Oil at 200 bar drives this part both ways along a honed barrel of 82.55 mm H8, and none may leak past it or along the rod. Its datum is the face that rests on a steel spacer, 54 mm across. From there the rod is 27 mm in diameter for 36 mm, then narrows to a 25.4 mm thread that ends at 82 mm. A lock nut, 25 mm high and 38.1 mm across flats, clamps the part with 115 to 145 kN; oil pushes it towards the spacer with 96 kN and back with 84 kN. When the cylinder is closed, a port in the barrel begins 66 mm from the datum and must stay uncovered. The part also guides the rod's inner end. Production is 500 a year.

Ductile iron GJS-600-3 can run straight on the honed steel, so the lands are the guide: 82.45 mm h8, which gives 0.10 to 0.21 mm of play. The part is 50 mm long. That leaves 16 mm to the port, and the nut still sits fully on the thread.

One groove, 28 mm from the datum, takes a filled PTFE ring over an O-ring, which seals in both directions. Four shallow grooves hold oil on the longer land. Inside, a groove at 12 mm takes the O-ring that seals on the rod.

The bore is 27.05 mm, but narrows to 26 mm for the last 7 mm, to give the nut more iron: 145 kN on 584 mm² is 248 MPa. With oil pressure added I estimate 340 MPa, close to yield, so this seat needs testing. Lands, grooves and bore are turned in one chucking.

The model, in CadQuery:

```python
"""Piston."""

import cadquery as cq

BORE = 82.55
PLAY = 0.1
LAND = 27
LAND_BORE = 27.05
PISTON_L, NUT_SEAT_BORE, NUT_SEAT_L = 50, 26, 7
PISTON_OUT = [(0, BORE - 1.5), (2, BORE - PLAY), (PISTON_L - 2, BORE - PLAY), (PISTON_L, BORE - 1.5)]
PISTON_IN = [(0, LAND_BORE + 1), (0.5, LAND_BORE), (PISTON_L - NUT_SEAT_L - 1, LAND_BORE), (PISTON_L - NUT_SEAT_L, NUT_SEAT_BORE),
             (PISTON_L - 0.3, NUT_SEAT_BORE), (PISTON_L, NUT_SEAT_BORE + 0.6)]
SEAL_GROOVE = (28, 4.2, BORE, BORE - 11)  # ISO 7425-1 section
OIL_GROOVES = [(6 + 4 * k, 1.5, BORE, BORE - 1.5) for k in range(4)]
STUD_GROOVE = (12, 3.4, LAND, LAND + 4)

piston = (
    cq.Workplane("XY")
    .polyline([(x, d / 2) for x, d in PISTON_IN + PISTON_OUT[::-1]])
    .close()
    .revolve(360, (0, 0, 0), (1, 0, 0))
)

for x, width, mouth, floor in [SEAL_GROOVE, STUD_GROOVE, *OIL_GROOVES]:
    groove = (
        cq.Workplane("XY")
        .moveTo(x + width / 2, (mouth + floor) / 4)
        .rect(width, abs(mouth - floor) / 2)
        .revolve(360, (0, 0, 0), (1, 0, 0))
    )
    piston = piston.cut(groove)

result = piston
```
